This part is the frame and the guideway of a small linear axis. Datum: underside z = 0, middle plane x = 0, motor end y = 0.

- A carriage runs along it on one row of 4 mm balls a side, centres at x = ±20.3, z = 16.5. A 0.6 mm wire rides outside each row at x = ±22.85.
- The carriage's lowest screw heads pass at z = 8.6. Its seals are made for walls at x = ±21 that end at z = 21 with 1.5 mm chamfers.
- End parts bolt on at y = 0 and y = 200, each with M3 screws at x = ±26.5, z = 3.5 and 16, and 3 mm pins at x = ±15, z = 4. An upper screw pulls with up to 1,390 N.
- M5 cap screws from above, 30 by 100 mm, centred on the length, hold it down.
- M2.5 sensor screws on both sides, 100 mm apart, z = 15.5.
- Load: 30 kg, and 11.8 N m of pitching.
- Width up to 70 mm. 5,000 a year.

The balls need hard tracks, while the ends and sides need threads. C45 serves both: the raceways are induction hardened and the rest stays soft. The blank is forged as a U, because the channel is almost half of the 60 by 21 mm envelope and would otherwise become chips.

Each raceway is a gothic arch of 2.12 mm radius that touches the ball at 45 degrees, so one row holds the carriage up, down and sideways. A slot at its root, out to x = 23.4, leaves the wire 0.25 mm. Both ends have a lead-in for the balls.

The floor is 8 mm thick under the bolts. An M5 head sunk by 5 mm lies flush, 0.6 mm under the passing screws, and 3 mm of steel remains beneath it. The walls are 8.5 mm thick, which leaves room for the end threads beside the raceways. Outside, only a low band stands proud by 0.5 mm, so only that band has to be ground as a side datum.

The model, in CadQuery:

```python
"""Long rail."""

import math
import cadquery as cq

SIDES = (-1, 1)
PITCH = {2: 0.4, 2.5: 0.45, 3: 0.5, 4: 0.7, 5: 0.8}  # ISO 261 coarse threads
DRILL_POINT = 118
EDGE = 0.5
LEAD_IN = 0.3
LONG = 1
RAIL_LENGTH = (150, 200)
RAIL_W, RAIL_H = 60, 21
DATUM_H, DATUM_STEP = 9, 0.5
RAIL_CHAMFER, LIP_CHAMFER = 1, 1.5
CHANNEL_W, CHANNEL_R = 42, 1
LEDGE_Z, TROUGH_W = 8, 18
FLOOR_Z = 6
ROW_PITCH, BOLT_SPAN = 100, 30
BOLT_D, BOLT_HEAD_D, BOLT_HEAD_DEPTH = 5.5, 9.5, 5  # for ISO 4762 M5
SENSOR_M, SENSOR_Z, SENSOR_DEPTH = 2.5, 15.5, 2.5
END_M = 3
END_DEPTH = 7.5
END_HOLES = [(s * 26.5, z) for s in SIDES for z in (3.5, 16)]
DOWEL_D = 3
DOWEL_IN = 5
DOWEL_PRESS = 0.02  # in the rail
DOWELS = [(s * 15, 4) for s in SIDES]
GUIDE_BALL, ROW_X, ROW_Z = 4, 20.3, 16.5
ARCH_R, CONTACT_ANGLE = 2.12, 45
VEE, VEE_R = 1.88, 0.5  # from the ball's centre to the flats that relieve root and lips, and leave a land on each flank
MOUTH_D = 4.8  # chamfer at the ends of the raceways, wider than the balls
RELIEF_W, RELIEF_X = 1.2, 23.4  # room for the retaining wire


def both_sides(half):
    """A closed outline from its half on +x."""
    return [*half, *[(-x, z) for x, z in reversed(half)]]


def turned(profile):
    """A solid of revolution about z from (radius, z) corners."""
    return cq.Workplane("XZ").polyline(profile).close().revolve(360, (0, 0), (0, 1))


def point_length(d):
    return d / 2 / math.tan(math.radians(DRILL_POINT / 2))


def core_depth(m, depth):
    """How deep the tap drill goes under a blind thread."""
    return depth + 1.6 * PITCH[m]


def tapped(m, depth):
    """A blind thread down from z = 0, with the tap drill's run-on and a chamfered mouth."""
    sink, core, deep = m + 2 * LEAD_IN, m - PITCH[m], core_depth(m, depth)
    return turned([(0, 0), (sink / 2, 0), (m / 2, (m - sink) / 2), (m / 2, -depth), (core / 2, -depth),
                   (core / 2, -deep), (0, -deep - point_length(core))])


def reamed(d, depth):
    """A blind reamed hole down from z = 0; its pilot goes 1 deeper."""
    pilot = round(d - 0.2, 1)
    return turned([(0, 0), (d / 2 + LEAD_IN, 0), (d / 2, -LEAD_IN), (d / 2, -depth), (pilot / 2, -depth),
                   (pilot / 2, -depth - 1), (0, -depth - 1 - point_length(pilot))])


def facing(side, y, spots):
    """Places (x, z) on a face across the rail at y that looks toward side * y."""
    plane = cq.Plane(origin=(0, y, 0), xDir=(-side, 0, 0), normal=(0, side, 0))
    return cq.Workplane(plane).pushPoints([(-side * x, z) for x, z in spots])


def arch_centre(ball, radius):
    """How far an arch's flank has its centre from the ball's: back from the root, and aside."""
    shift, angle = radius - ball / 2, math.radians(CONTACT_ANGLE)
    return shift * math.cos(angle), shift * math.sin(angle)


def gothic_arch(x, y, toward, ball, radius):
    """Section of the raceway round a ball at x, y; its root points toward +x or -x."""
    back, aside = arch_centre(ball, radius)
    middle = x - toward * back
    half_w, half_h = math.sqrt(radius**2 - aside**2), radius - aside
    return (
        cq.Workplane("XZ")
        .moveTo(middle + half_w, y)
        .threePointArc((middle, y + half_h), (middle - half_w, y))
        .threePointArc((middle, y - half_h), (middle + half_w, y))
        .close()
    )


def row_vees(length):
    """A square on its corner round each row of guide balls: half of it relieves the rail's raceway, half the carriage's."""
    return (
        cq.Workplane("XZ")
        .pushPoints([(s * ROW_X, ROW_Z) for s in SIDES])
        .polygon(4, 2 * VEE * math.sqrt(2))
        .extrude(-length)
        .edges("|Y")
        .fillet(VEE_R)
    )


def mouth():
    """The chamfer at the end of a raceway, down from z = 0."""
    return turned([(0, 0), (MOUTH_D / 2, 0), (0, -MOUTH_D / 2)])


def rail_outline():
    """Corners of the rail's section, counter-clockwise."""
    outer, wall, inner = RAIL_W / 2, RAIL_W / 2 - DATUM_STEP, CHANNEL_W / 2
    return both_sides([
        (outer - EDGE, 0), (outer, EDGE), (outer, DATUM_H - DATUM_STEP), (wall, DATUM_H),
        (wall, RAIL_H - RAIL_CHAMFER), (wall - RAIL_CHAMFER, RAIL_H),
        (inner + LIP_CHAMFER, RAIL_H), (inner, RAIL_H - LIP_CHAMFER), (inner, LEDGE_Z),
        (TROUGH_W / 2, LEDGE_Z), (TROUGH_W / 2, FLOOR_Z)])


length = RAIL_LENGTH[LONG]

wall = RAIL_W / 2 - DATUM_STEP
channel_corners = [(CHANNEL_W / 2, LEDGE_Z), (TROUGH_W / 2, FLOOR_Z)]
part = (
    cq.Workplane("XZ")
    .polyline(rail_outline())
    .close()
    .extrude(-length)
    .edges("|Y")
    .filter(lambda e: any(math.dist((abs(e.Center().x), e.Center().z), p) < 0.01 for p in channel_corners))
    .fillet(CHANNEL_R)
    .faces("<Y or >Y")
    .edges()
    .chamfer(LEAD_IN)
)

# Raceways and wire reliefs, with a lead-in at both ends
for side in SIDES:
    part = part.cut(gothic_arch(side * ROW_X, ROW_Z, side, GUIDE_BALL, ARCH_R).extrude(-length))
part = part.cut(row_vees(length))
part = part.cut(cq.Workplane("XZ").center(0, ROW_Z).rect(2 * RELIEF_X, RELIEF_W).extrude(-length))
for side, y in zip(SIDES, (0, length)):
    mouths = facing(side, y, [(s * ROW_X, ROW_Z) for s in SIDES])
    part = part.cut(mouths.eachpoint(mouth(), useLocalCoordinates=True))
    part = part.cut(
        cq.Workplane("YZ")
        .center(y, ROW_Z)
        .polygon(4, RELIEF_W + 2 * LEAD_IN)
        .extrude(RELIEF_X - RELIEF_W / 2, both=True)
    )

part = (
    part.copyWorkplane(cq.Workplane("XY", origin=(0, length / 2, LEDGE_Z)))
    .rarray(BOLT_SPAN, ROW_PITCH, 2, 2)
    .cboreHole(BOLT_D, BOLT_HEAD_D, BOLT_HEAD_DEPTH)
)
for s in SIDES:
    flank = cq.Plane(origin=(s * wall, length / 2, SENSOR_Z), xDir=(0, s, 0), normal=(s, 0, 0))
    sensors = cq.Workplane(flank).rarray(ROW_PITCH, 1, 2, 1)
    part = part.cut(sensors.eachpoint(tapped(SENSOR_M, SENSOR_DEPTH), useLocalCoordinates=True))
for side, y in zip(SIDES, (0, length)):
    part = part.cut(facing(side, y, END_HOLES).eachpoint(tapped(END_M, END_DEPTH), useLocalCoordinates=True))
    part = part.cut(
        facing(side, y, DOWELS).eachpoint(reamed(DOWEL_D - DOWEL_PRESS, DOWEL_IN), useLocalCoordinates=True)
    )

result = part
```
